The electrics of a loading robot ride on its beam in a box with a separate floor. This is the box's roof and long sides, in one piece. Heights are from the floor's underside.

- The floor is 807 mm long and 356.4 mm wide over its upright side lips, which are 28 mm high.
- Each lip has four nuts for M4 screws, 13 mm up and 254 mm apart. The row's middle is 1.5 mm off the floor's middle.
- The drives inside stand 154 mm high, and leads loop over them to about 210 mm. Near one side, a 4 mm lead runs 184 mm up and 159 mm from the floor's middle line.
- Flat end walls, 1.5 mm thick, are welded in at both ends, just beyond the floor.
- One person lifts it off for service.
- Coolant mist settles on it and must not stand there.
- It moves with the beam at up to 1 m/s and must not rattle.

Order quantity: 120 a year.

Coolant must run off, so the top is round all the way across. Two 135 mm shoulders alone would leave a level flat 90 mm wide between them, and coolant would stand on it. So the middle is rolled too, to a radius of 300 mm that runs into the shoulders. This takes the top 6 mm higher, to 268 mm. The designer of the end walls is asked to follow it: their top edge needs a radius of 298.5 mm, 266.5 mm up in the middle, that runs into their 133.5 mm corners. Large rolled bends also stiffen thin sheet. With 1.5 mm DC01 the piece weighs about 7.4 kg, and about 9.3 kg with its end walls, which one person can lift.

Inside it is 357 mm wide. That leaves 0.3 mm on each side of the floor's lips: enough to drop over them, and little enough for the eight M4 screws to draw shut, so nothing rattles. At 268 mm high, its crown stands about 56 mm above the highest leads. Under the shoulders there is less room: the lead near the side clears the sheet by only about 4 mm.

The length of 815 mm overhangs the floor by 4 mm at each end, where the end walls go in.

One blank, about 766 x 815 mm, is laser-cut with its screw holes and rolled. No die is needed, and there is no seam on top. The cut edges are broken, since hands lift it there, and it is powder-coated after the ends are welded in.

CAD program (build123d, mm):

```python
"""Hood."""

import itertools
from dataclasses import dataclass, replace
from build123d import *

CUT = Mode.SUBTRACT
CLEARANCE = {3: 3.4, 4: 4.5, 5: 5.5, 6: 6.6, 8: 9}
COUNTERBORE = {3: 6.5, 4: 8, 5: 10, 6: 11, 8: 14}
SKIM, FACED = 2, 1  # milled after welding off a tube where rails or a drive lie, and off a plate that carries an axis
COLUMN_TOP = 1009
TOP_PLATE = (310, 200, 15 - FACED)
SADDLE_T = 15
SADDLE_Z = COLUMN_TOP + TOP_PLATE[2]
SADDLE_TOP = SADDLE_Z + SADDLE_T


@dataclass(frozen=True)
class Guide:
    """A profile rail and its block, to the catalogue's sizes."""
    name: str
    rail_w: float
    rail_h: float
    rail_seat: float
    screw: int
    height: float
    width: float
    body: float
    length: float
    holes: tuple


HG20 = Guide("linear guide HGH20CA", 20, 17.5, 9, 5, 30, 44, 51, 77, (36, 32))
BEAM = (120, 100, 8, 12)  # width, height, wall, corner
BEAM_Z = SADDLE_TOP + HG20.height
BEAM_TOP = BEAM_Z - SKIM + BEAM[1]
COVER_T = 1.5
HOOD_X, HOOD_W, HOOD_H, HOOD_R, HOOD_CROWN = (-680, 135), 360, 268, 135, 300  # the crown lets coolant run off between the shoulders
HOOD_SCREW_X, HOOD_SCREW_PITCH, HOOD_SCREW_H = 107, 254, 13
HOOD_PLAY = 0.3  # on each side of the floor, so that the coated hood drops over its lips
TRAY_SIDE = HOOD_W / 2 - COVER_T - HOOD_PLAY
BOX_AT = Pos(sum(HOOD_X) / 2, 0, BEAM_TOP)


@dataclass(frozen=True)
class Screws:
    """One screwed joint. Its places lie on the tapped piece's face, z toward the heads, which bear at grip and are sunk so deep."""
    d: int
    length: float
    places: tuple
    grip: float
    sunk: float = 0
    head: str = "Cap"

    @property
    def name(self):
        return f"{self.head} screw M{self.d}x{self.length}"

    def at(self, *frames):
        return replace(self, places=tuple(f * p for f in frames for p in self.places))


def spots(way, points):
    return tuple(Location(Plane(p, z_dir=way)) for p in points)


def grid(way, *axes):
    return spots(way, itertools.product(*(a if isinstance(a, (tuple, list)) else [a] for a in axes)))


HOOD_SCREWS = [Screws(4, 6, grid((0, s, 0), [HOOD_SCREW_X - HOOD_SCREW_PITCH * k for k in range(4)], s * TRAY_SIDE, BEAM_TOP + HOOD_SCREW_H),
                      COVER_T + HOOD_PLAY, head="Button") for s in (-1, 1)]


def rod(d, z0, z1, mode=Mode.ADD, at=(Location(),)):
    """A cylinder along z between two heights, at each place."""
    with Locations(*(p * Pos(0, 0, (z0 + z1) / 2) for p in at)):
        Cylinder(d / 2, abs(z1 - z0), mode=mode)


def seen_from(at, joints):
    return [s.at(at.inverse()) for s in joints]


def clearance_holes(*joints, at=Location()):
    """Clearance holes and counterbores of screwed joints, in the piece that stands at that place."""
    for s in seen_from(at, joints):
        rod(CLEARANCE[s.d], 0, s.grip, CUT, s.places)
        if s.sunk:
            rod(COUNTERBORE[s.d], s.grip, s.grip + s.sunk, CUT, s.places)


def arch(inset):
    """The section under a face that lies so deep in the hood's sheet: a crown that runs smoothly into two shoulders."""
    r, side, reach = HOOD_R - inset, HOOD_W / 2 - HOOD_R, HOOD_CROWN - HOOD_R
    rise = (reach ** 2 - side ** 2) ** 0.5  # from the crown's centre up to those of the shoulders
    foot, spring = side + r, HOOD_H - HOOD_CROWN + rise
    y, z = side + r * side / reach, spring + r * rise / reach  # where the crown meets a shoulder
    with BuildSketch() as sketch:
        with BuildLine():
            Polyline((-foot, spring), (-foot, 0), (foot, 0), (foot, spring))
            TangentArc((foot, spring), (y, z), tangent=(0, 1))
            ThreePointArc((y, z), (0, HOOD_H - inset), (-y, z))
            TangentArc((-y, z), (-foot, spring), tangent=(-rise, -side))
        make_face()
    return Plane.YZ * sketch.sketch


with BuildPart() as hood:
    extrude(arch(0), (HOOD_X[1] - HOOD_X[0]) / 2, both=True)
    extrude(arch(COVER_T), (HOOD_X[1] - HOOD_X[0]) / 2, both=True, mode=CUT)
    clearance_holes(*HOOD_SCREWS, at=BOX_AT)

result = hood.part
```
